The last joint of a 60 kg robot needs its output: a tool face to ISO 9409-1-100-6-M8 and the shaft that carries it, 1,500 a year.

Count back from the tool face. The housing's nose is at 49 mm. A lip seal for a 40 mm shaft lies at 50 to 57 mm, and a taper bearing 35 × 55 × 14 at 60 to 74 mm. The driving bevel wheel, with a 28 mm bore and a keyway for an 8 mm key, lies at 129 to 177.5 mm with a 0.5 mm shim in front and another behind. A second taper bearing, 25 × 47 × 15, lies at 178 to 193 mm, and an M25 × 1.5 locknut 7 mm wide behind it. A cap closes the housing at 203 mm.

The load's centre is up to 150 mm in front of the face and 100 mm off axis. Peak torque is 200 N·m. The joint's zero must be visible from outside; the housing has a dimple for it 55 mm from the tool face, in line with the dowel hole at zero.

Face and shaft are one piece of 42CrMo4, so no joint between them can slip or run out. Turning it from bar wastes much of the metal round the shaft.

The standard sets the 125 mm rim, 63 mm recess, six M8 threads and 8 mm dowel hole. The rim is 10 mm thick; the threads go through it and the dowel hole stops 1 mm short. A 64 mm neck leads back to 2 mm from the housing.

The shaft steps down from 40 mm at the seal to 35, 34, 28 and 25 mm, so every part slides on from the rear and the locknut draws the bearings together. Journals and seal track are ground.

The load's centre lies up to √(217² + 100²) = 239 mm from the front bearing, which gives 589 N × 0.239 m = 141 N·m, or 36 MPa in the 34 mm part. Peak torque gives 74 MPa if only the 24 mm core under the keyway counts. The keyway is 45 mm long. A drilled dimple on the neck marks zero.

The model, in FreeCAD:

```python
"""Tool flange, along z from its threaded rear end; the tool face is at z = 200."""

import math
import FreeCAD as App
import Part
from FreeCAD import Vector


def ring(radius, angles):
    return [(radius * math.cos(math.radians(a)), radius * math.sin(math.radians(a))) for a in angles]


def evenly(count):
    return [k * 360 / count for k in range(count)]


def length_of(steps):
    return sum(length for _, length in steps)


LEAD_IN = 0.5
SLIP = 0.04
K6 = 0.01
ZERO_MARK = 3, 1  # a drilled dimple; two stand side by side when their axis is at 0
MARK_POINT = 118
KEYWAY = {5: (5, 3, 2.3), 6: (6, 3.5, 2.8), 8: (7, 4, 3.3), 10: (8, 5, 3.3)}  # DIN 6885: key height, depth in the shaft, depth in the hub
KEY_WIDTH, KEY_LENGTH, KEY_SEAT, KEY_Z = 8, 45, 28, 47.5  # DIN 6885 A, on a seat of that diameter, its middle at z

# a turned piece: steps of (d, length) from z = 0
OUTSIDE = [(25, 7), (25 + K6, 16), (KEY_SEAT - SLIP, 48.5), (34, 54.5), (35 + 2 * K6, 14), (40, 13), (64, 37), (125, 10)]
INSIDE = [(0, 194), (63, 6)]
FLANGE_LENGTH = length_of(OUTSIDE)
FLANGE_SCREWS, FLANGE_DOWEL = ring(50, evenly(6)), ring(50, [90])
FLANGE_MARK = Vector(0, OUTSIDE[-2][0] / 2, length_of(OUTSIDE[:-2]) + 5)  # on its neck, in line with the housing's dimple when the joint is at 0


def stepped(steps, side, start=0):
    """The (radius, z) line of a stepped shaft (side 1) or bore (side -1), with a lead-in chamfer on each edge that stands out."""
    line, z, radii = [], start, [-1000 * side, *(d / 2 for d, _ in steps), -1000 * side]
    for before, r, after, (_, length) in zip(radii, radii[1:], radii[2:], steps):
        first, last = (r and (r - other) * side > LEAD_IN + 0.1 for other in (before, after))
        line += [(r - side * LEAD_IN, z), (r, z + LEAD_IN)] if first else [(r, z)]
        z += length
        line += [(r, z - LEAD_IN), (r - side * LEAD_IN, z)] if last else [(r, z)]
    return line


def lathe(outside, inside):
    points = [Vector(r, 0, z) for r, z in stepped(outside, 1) + stepped(inside, -1)[::-1]]
    profile = Part.Face(Part.makePolygon(points + points[:1]))
    return profile.revolve(Vector(0, 0, 0), Vector(0, 0, 1), 360)


def shaft_keyway():
    """The keyway of a shaft along z."""
    height, depth, _ = KEYWAY[KEY_WIDTH]
    x, r = KEY_SEAT / 2 - depth, KEY_WIDTH / 2
    low, high = KEY_Z - KEY_LENGTH / 2, KEY_Z + KEY_LENGTH / 2
    a, b = Vector(x, -r, low + r), Vector(x, -r, high - r)
    c, d = Vector(x, r, high - r), Vector(x, r, low + r)
    edges = [
        Part.LineSegment(a, b).toShape(),
        Part.Arc(b, Vector(x, 0, high), c).toShape(),
        Part.LineSegment(c, d).toShape(),
        Part.Arc(d, Vector(x, 0, low), a).toShape(),
    ]
    return Part.Face(Part.Wire(edges)).extrude(Vector(height, 0, 0))


part = lathe(OUTSIDE, INSIDE)

# M8 threads, plain to their depth and right through the flange
down = Vector(0, 0, -1)
for x, y in FLANGE_SCREWS:
    part = part.cut(Part.makeCylinder(4, 14, Vector(x, y, FLANGE_LENGTH + 1), down))

# the dowel's seat is blind, so that the tool shuts it in
for x, y in FLANGE_DOWEL:
    mouth = Vector(x, y, FLANGE_LENGTH)
    part = part.cut(Part.makeCylinder(4, 9, mouth, down))
    part = part.cut(Part.makeCone(4 + LEAD_IN, 4, LEAD_IN, mouth, down))

mark_d, mark_depth = ZERO_MARK
inward = Vector(0, -1, 0)
tip = mark_d / 2 / math.tan(math.radians(MARK_POINT / 2))
part = part.cut(Part.makeCylinder(mark_d / 2, mark_depth + 1, FLANGE_MARK - inward, inward))
part = part.cut(Part.makeCone(mark_d / 2, 0, tip, FLANGE_MARK + inward * mark_depth, inward))

part = part.cut(shaft_keyway())

result = part
Part.show(result)
```
